Four of these hold a cooler down on a server socket, so we buy or make 120,000 a year.

Measure from the frame's top on the stud's axis. An M4 stud comes up through a 4.8 mm hole and pulls with 280 N for years, in air of up to about 50 °C. A T30 driver turns the nut from above with 0.9 N m.

The nut lives in a cage that must never let it go: bore 10.8 mm, with an inward lip 9.1 mm across whose underside is 5.4 mm up and whose top is 7 mm up. It should float about 0.4 mm sideways, to find a stud that is off centre, and lift about 4 mm. A wire loop swings over it, so nothing may rise above 21 mm even with the nut lifted.

The load is small for a plastic thread: 280 N over π × 4 × 10.4 mm is about 2 MPa. That allows one moulding with flange, socket and bore, which suits 120,000 a year. PPSU is tough and creeps little at 50 °C. The hole is cored and the thread tapped.

The 10 mm flange is wider than the cage's 9.1 mm lip, so the nut stays captive even when it is pushed aside. The 8.3 mm body floats 0.4 mm in the lip. The flange is 1.2 mm thick, which leaves 4.2 mm of lift.

At 16 mm tall, the lifted nut reaches 20.2 mm and stays under the loop. The T30 socket takes the top 5 mm; around it, 0.9 N m gives about 12 MPa of shear. A countersink of 5.2 mm at the bottom finds the stud's tip. The body and the socket taper slightly for the mould.

CAD program (CadQuery, mm):

```python
"""Nut."""

import cadquery as cq

NUT_D = 8.3
NUT_H = 16
NUT_FLANGE = 10
NUT_FLANGE_T = 1.2
THREAD = 4
THREAD_MOUTH = 5.2
TORX_A, TORX_B, SOCKET_DEEP = 5.75, 4.16, 5  # T30 socket of ISO 10664, at the mouth of its draft
cored = False


def cone(r1, r2, height):
    return cq.Workplane(obj=cq.Solid.makeCone(r1, r2, height))


def torx(size):
    return (
        cq.Sketch()
        .circle(size * TORX_A / 2)
        .parray(size * (TORX_B / 2 + 1), 0, 360, 6)
        .circle(size * 1, mode="s")
        .reset()
        .vertices()
        .fillet(size * 0.35)
    )


socket = (
    cq.Workplane("XY", origin=(0, 0, NUT_H - SOCKET_DEEP))
    .placeSketch(torx(0.975), torx(1).moved(cq.Location(cq.Vector(0, 0, SOCKET_DEEP))))
    .loft()
)

nut = (
    cone(NUT_FLANGE / 2, NUT_FLANGE / 2 - 0.03, NUT_FLANGE_T)
    .union(cone(NUT_D / 2, NUT_D / 2 - 0.15, NUT_H))
    .cut(socket)
    .faces(">Z")
    .workplane(origin=(0, 0, NUT_H))
    .cskHole(2, TORX_A + 0.6, 120)
)
if cored:
    nut = nut.cut(cone(1.55, 1.35, NUT_H - SOCKET_DEEP))
else:
    nut = nut.faces(">Z").workplane(origin=(0, 0, NUT_H)).hole(THREAD)
nut = nut.cut(cone(THREAD_MOUTH / 2, 0, THREAD_MOUTH / 2))  # finds the stud's tip

result = nut
```
